In a robot's vacuum gripper, two suction boxes hang side by side under one central post. This piece joins them. Datum: the post's axis.

- Post above: 48 mm diameter, four M8 threads on a 31 mm circle at 45°, and two 4 mm pins at x ±18 that must slide out when the gripper is removed.
- Suction boxes below: each 120 mm wide with its middle at y ±82, and M6 threads in their tops at x ±50, y ±62.
- Vacuum pumps stand on the boxes from y ±89 outward.
- A conduit clip is held by one M5 screw from above at (0, -50).
- Load: 560 N hanging, and a moment of 90 N m when a carton is gripped off centre.
- Wiped down often; nothing may flake on to the goods.

Quantity: 150 a year.

The plate spans from the post to the boxes' screws, so it bends at the post's edge. Each box's load hangs from its middle, 58 mm outside that edge. An off-centre carton adds 90 / 0.164 = 549 N to one side's 280 N, and 829 x 58 = 48,100 N mm. A section of 130 x 10 mm has a modulus of 2,170 mm³, which gives 22 MPa, or 60 MPa if only the post's own 48 mm of width bore it. In 6061 that is light and stiff.

At 164 mm the plate stops 7 mm short of the pumps on each side. Its 130 mm length leaves 15 mm from screw centre to edge. The corners are rounded to 10 mm. The laser leaves the outer edges sharp, and a hand with a cloth often runs along them: they are broken by 0.5 mm all round, above and below, before the plate is anodised.

It is laser cut, then drilled in a jig, because the pin hole at x 18 is reamed for a sliding fit, with only 0.02 mm of play. With a second round hole like it, plate and post would have to agree in pitch within 0.02 mm, closer than a jig can be trusted to hold, or the pins bind. So the other pin has a slot at x -18, 4.02 mm wide and 4.2 mm long in x, milled with a 3 mm cutter. It sets only the angle, and lets the pitches differ by 0.1 mm. The M5 thread is tapped through the full 10 mm, so the clip needs no nut above the suction boxes. Anodising gives a hard surface with no paint. The pin hole and the slot are plugged for it, as a layer of 0.01 mm would narrow them by about 0.01 mm, half their play.

The part in CadQuery (millimetres):

```python
"""Carrier plate."""

import cadquery as cq

CLEAR = {2.5: 2.9, 3: 3.4, 4: 4.5, 5: 5.5, 6: 6.6, 8: 9, 10: 11, 12: 13.5, 16: 17.5}
SLIDING = 0.02

# Spacer
SPACER_R = 15.5
SPACER_M = 8
DOWEL_D = 4
DOWEL_R = 18

# Carrier
LONG = 130
WIDE = 164
T = 10
R = 10
PITCH = (100, 124)
EDGE = 0.5
SLOT = 4.2
CUTTER = 3

# Conduit clip
CLIP_Y = -50
CLIP_M = 5

plate = (
    cq.Workplane("XY")
    .rect(LONG, WIDE)
    .extrude(T)
    .edges("|Z")
    .fillet(R)
    .faces("<Z or >Z")
    .edges()
    .chamfer(EDGE)  # hands wipe along them
)

plate = (
    plate.faces(">Z")
    .workplane(origin=(0, 0, T))
    .polarArray(SPACER_R, 45, 360, 4)
    .hole(CLEAR[SPACER_M])  # spacer
    .pushPoints([(DOWEL_R, 0)])
    .hole(DOWEL_D + SLIDING)  # dowel
    .rarray(*PITCH, 2, 2)
    .hole(CLEAR[6])  # manifolds
    .pushPoints([(0, CLIP_Y)])
    .hole(CLIP_M)  # clip
)

# the second pin's slot sets only the angle; the cutter's radius stays in its corners
slot = (
    cq.Workplane("XY")
    .center(-DOWEL_R, 0)
    .rect(SLOT, DOWEL_D + SLIDING)
    .extrude(T)
    .edges("|Z")
    .fillet(CUTTER / 2)
)

result = plate.cut(slot)
```
